This is the front frame of a plasma cleaner's vacuum chamber, on which the door closes. Sizes count from the centre of the sealing face.

- **Chamber:** joins from behind; 220 mm square inside, 5 mm walls, inner corners of 8 mm radius. It is folded, so allow 1 mm of error a side.
- **Door:** 280 mm square and flat, with a 5 mm seal cord on a 240 mm square, squeezed 1 mm when metal meets metal. The air presses it on with 0.101 × 57,300 mm² = 5.8 kN.
- **Magnets:** 10 × 3 mm, facing the door's at (-124, 124) and (124, -124).
- **Door switch:** M8 × 1 at (124, 124).
- **Earthing:** two spiral springs, 200 mm long and 2.4 mm high when free, must touch the door's bare rim outside the seal.
- **Room:** a 271 mm square panel opening, in which the chamber shifts 2.5 mm each way.

Oxygen plasma reaches the inside. We build 100 a year.

The door needs a flat metal stop all round, and the chamber behind is folded plate that moves when welded. So I cut a frame of 304 by laser, mill a seat for the chamber, weld, and only then skim and groove the front. A dip of 0.2 mm would already take a fifth of the seal's 1 mm squeeze.

The frame is 266 mm square outside, which the panel's opening allows, and 220 inside. That gives a face 23 mm wide. The rear seat is 232 mm square and 5 deep, 1 mm clear of the walls on each side; of the 15 mm thickness, 10 remain in front of it.

The spring grooves run up both sides, 128.5 mm from the centre and 1.8 deep, so the springs stand 0.6 proud. Switch, magnets and the holes that hold the frame on the mill sit in the corners, outside the seal, where a through hole can't leak. Those three holes are M5 threads, drilled 4.2 mm, for screws from behind: in plain 5.5 mm holes, M5 screws could only hold from the front, with their heads in the way of the skim. The screws reach in 10 mm at most, since two of the holes end in the magnets' seats, 11.8 mm from the back. The switch's thread holds the fourth corner likewise. The magnets need partners here because 304 hardly attracts them.

The model, in FreeCAD:

```python
"""Chamber flange."""

import FreeCAD as App
import Part
from FreeCAD import Vector

BOTH = (-1, 1)
M2, M3, M4, M5, M6 = 2, 3, 4, 5, 6
MAGNET_SEAT = (10.1, 3.2)
BOX = 220
BOX_R = 8
WALL = 5
FLANGE = 266
FLANGE_R = 6
FLANGE_T = 15
REGISTER = 5
REGISTER_PLAY = 1
GASKET_GROOVE = (3.2, 204, 1.8)
GASKET_PITCH = 257
DOOR_SWITCH = (124, 124)
SWITCH_THREAD = 8


def corners(w, h):
    return [(i * w / 2, j * h / 2) for i in BOTH for j in BOTH]


def pair(w):
    return [(i * w / 2, 0) for i in BOTH]


def discs(d, places, depth):
    """Cylinders from z = 0 down to the depth."""
    return [Part.makeCylinder(d / 2, depth, Vector(x, y, -depth)) for x, y in places]


def oblong(w, h, r, bottom, height):
    """A block about the z axis with rounded upright edges."""
    block = Part.makeBox(w, h, height, Vector(-w / 2, -h / 2, bottom))
    upright = [e for e in block.Edges if abs(e.tangentAt(e.FirstParameter).z) > 0.9]
    return block.makeFillet(r, upright)


def slots(length, width, places, depth):
    """Round-ended slots along y, from z = 0 down to the depth."""
    r = width / 2
    s = length / 2 - r
    outline = Part.Wire([
        Part.LineSegment(Vector(r, -s, 0), Vector(r, s, 0)).toShape(),
        Part.Arc(Vector(r, s, 0), Vector(0, s + r, 0), Vector(-r, s, 0)).toShape(),
        Part.LineSegment(Vector(-r, s, 0), Vector(-r, -s, 0)).toShape(),
        Part.Arc(Vector(-r, -s, 0), Vector(0, -s - r, 0), Vector(r, -s, 0)).toShape(),
    ])
    slot = Part.Face(outline).extrude(Vector(0, 0, -depth))
    return [slot.translated(Vector(x, y, 0)) for x, y in places]


TOOLING_HOLES = [p for p in corners(2 * DOOR_SWITCH[0], 2 * DOOR_SWITCH[1]) if p != DOOR_SWITCH]  # M5 threads, drawn 5 wide but drilled 4.2: hold the chamber's flange on the mill, from behind
MAGNETS = [(DOOR_SWITCH[0] * s, -DOOR_SWITCH[1] * s) for s in BOTH]


def make_chamber_flange():
    """z = 0 is the sealing face."""
    seat = BOX + 2 * (WALL + REGISTER_PLAY)
    part = oblong(FLANGE, FLANGE, FLANGE_R, -FLANGE_T, FLANGE_T)
    part = part.cut(oblong(BOX, BOX, BOX_R, -FLANGE_T, FLANGE_T))
    part = part.cut(oblong(seat, seat, BOX_R + WALL + REGISTER_PLAY, -FLANGE_T, REGISTER))
    part = part.cut(discs(SWITCH_THREAD, [DOOR_SWITCH], FLANGE_T))
    part = part.cut(discs(M5, TOOLING_HOLES, FLANGE_T))
    part = part.cut(discs(MAGNET_SEAT[0], MAGNETS, MAGNET_SEAT[1]))
    part = part.cut(slots(GASKET_GROOVE[1], GASKET_GROOVE[0], pair(GASKET_PITCH), GASKET_GROOVE[2]))
    return part.removeSplitter()


result = make_chamber_flange()
Part.show(result)
```
